Opening this valve screw lets the oil out of a hand-pumped jack, so that the press draws back. Depths count inward from the flat face of the jack's base.

- It holds a 6 mm steel ball on a 4 mm port. The seated ball's crown is 31 mm deep. Oil at 66.6 MPa pushes it outward with 837 N.
- The base has a 12 mm bore to 15 mm depth, with a 45 degree lead-in from 15 mm diameter, then an M10 x 1 thread from 15 to 28 mm.
- Oil round the ball is at reservoir pressure and must not leak out, even with the screw several turns open.
- The user turns it with the end of the pump handle: a tube 22 mm outside and 17 mm inside, with two opposite notches 4.8 mm wide and 7 mm deep.
- Damp workshop; used at every pressing.

2,000 a year.

A plain turned screw does the job, in 42CrMo4 because its flat tip bears on a hard ball, and zinc plated because its end stands in the open.

The 6 mm tip is 4.5 mm long and reaches past the end of the tapped hole. Behind it, 9.5 mm of M10 x 1 thread is fully engaged. One turn backs it off by 1 mm.

The 11.9 mm land fills the bore. Its groove, 9.6 mm across and 2 mm wide, takes a 9.5 x 1.5 O-ring in 1.2 mm of room, a squeeze of 20%. The groove sits 10 to 12 mm deep, so the ring stays in the bore for about eight turns.

At 41 mm long, the screw stands 10 mm out of the face. A 4 mm cross hole, 5 mm outside the face, takes a spring pin that the handle's notches grip. The land is thin enough to enter the handle's 17 mm bore.

CAD program (FreeCAD, mm):

```python
"""Release screw. Z counts outward from its tip, which lies 31 mm deep in the base when the valve is shut."""

import FreeCAD as App
import Part
from FreeCAD import Vector

RUNNING_PLAY = 0.1
RELEASE_THREAD = 10
RELEASE_BORE = 12
CHAMFER = 1
RELEASE_TIP_D, RELEASE_TIP, RELEASE_NECK_D, RELEASE_NECK_Z, RELEASE_LAND_Z, RELEASE_LENGTH = 6, 4.5, 8.4, 15, 17, 41
RELEASE_GROOVE_D, RELEASE_GROOVE_Z, RELEASE_GROOVE_W = 9.6, 19, 2  # O-ring 9.5 x 1.5
CROSS_PIN_D = 4
CROSS_PIN_Z = 36


def turned(*outline):
    """The solid that an outline of (diameter, z) corners sweeps about Z."""
    points = [Vector(d / 2, 0, z) for d, z in outline]
    profile = Part.Face(Part.makePolygon(points + points[:1]))
    return profile.revolve(Vector(0, 0, 0), Vector(0, 0, 1), 360)


land = RELEASE_BORE - RUNNING_PLAY
screw = turned(
    (0, 0),
    (RELEASE_TIP_D, 0),
    (RELEASE_TIP_D, RELEASE_TIP),
    (RELEASE_THREAD - 2 * CHAMFER, RELEASE_TIP),
    (RELEASE_THREAD, RELEASE_TIP + CHAMFER),
    (RELEASE_THREAD, RELEASE_NECK_Z),
    (RELEASE_NECK_D, RELEASE_NECK_Z),
    (RELEASE_NECK_D, RELEASE_LAND_Z),
    (land, RELEASE_LAND_Z),
    (land, RELEASE_GROOVE_Z),
    (RELEASE_GROOVE_D, RELEASE_GROOVE_Z),
    (RELEASE_GROOVE_D, RELEASE_GROOVE_Z + RELEASE_GROOVE_W),
    (land, RELEASE_GROOVE_Z + RELEASE_GROOVE_W),
    (land, RELEASE_LENGTH),
    (0, RELEASE_LENGTH),
)
cross_pin = Part.makeCylinder(
    CROSS_PIN_D / 2, 2 * RELEASE_BORE, Vector(-RELEASE_BORE, 0, CROSS_PIN_Z), Vector(1, 0, 0)
)

result = screw.cut(cross_pin)
Part.show(result)
```
